Design the shaft that carries a Geneva wheel and a small chain sprocket in a turntable's indexing drive. It turns 90° at a time, in 1 s, once or twice every three minutes.

Heights are from the lower plate's underside, where a floor closes the hole:
- flanged sintered bronze bushes of 12 mm bore at 0 to 10 and 71 to 81 mm
- sprocket hub from 10 to 33 mm, bore 12, with an M5 set screw at 27 mm
- Geneva wheel hub from 44 to 70.8 mm, bore 12, with an M5 set screw at 61 mm, on the same side

Torque between the two wheels is 0.3 N m in a normal step and about 2 N m if the table jams in mid-step. The chain then pulls 110 N. Nobody will oil it. 25 a year.

Strength is no issue here: 2 N m in a 12 mm shaft is 16 x 2,000 / (π x 12³) = 6 MPa. The shaft has to run true in bushes that nobody oils and keep both wheels from slipping. I turn it from 303 stainless, which machines easily and doesn't rust in the bushes.

The diameter is 11.96 mm, which gives 0.04 mm of play in the 12 mm bores. At 79 mm long it ends 1 mm short of the bushes at both ends, so it can't rub on the floor. Both ends have 0.5 mm chamfers for entering the bushes.

Two flats, 8 mm long and centred 26 and 60 mm from the lower end, take the set screws. They lie 5 mm from the axis, about 1 mm deep. On a plain round shaft a screw tightened with 2 N m would press with about 2,000 N and hold 2 x 0.15 x 2,000 x 0.006 = 3.6 N m by friction, enough for a jam. But it would slip once it worked loose, and its tip would raise a burr that locks the hub on. The flats face the same way, so they also clock the sprocket to the Geneva wheel.

The model, in FreeCAD:

```python
"""Geneva shaft; z = 0 is its lower end, 1 mm above the lower plate's underside."""

import FreeCAD as App
import Part
from FreeCAD import Vector

BENCH_Z = 640
PLINTH_H = 37
FLOOR_Z = BENCH_Z + PLINTH_H
CHASSIS_T = 8
CHASSIS_Z = FLOOR_Z + CHASSIS_T
SHAFT_D = 12
SHAFT_FLAT = 5
SPACER_H = 65
SPROCKET_Z = CHASSIS_Z + 8
GENEVA_Z = CHASSIS_Z + 36


def block(x, y, z):
    """A box between two x, two y and two z."""
    return Part.makeBox(x[1] - x[0], y[1] - y[0], z[1] - z[0], Vector(x[0], y[0], z[0]))


GENEVA_SHAFT_L = SPACER_H + 2 * CHASSIS_T - 2
GENEVA_SET_Z = 17
SMALL_SET_Z = 11  # the small sprocket's set screw, above the teeth's underside
GENEVA_FLATS = [z - (FLOOR_Z + 1) for z in (SPROCKET_Z + SMALL_SET_Z, GENEVA_Z + GENEVA_SET_Z)]

part = Part.makeCylinder((SHAFT_D - 0.04) / 2, GENEVA_SHAFT_L)
part = part.makeChamfer(0.5, [e for e in part.Edges if isinstance(e.Curve, Part.Circle)])
for z in GENEVA_FLATS:
    part = part.cut(block((SHAFT_FLAT, SHAFT_D), (-SHAFT_D, SHAFT_D), (z - 4, z + 4)))

result = part
Part.show(result)
```
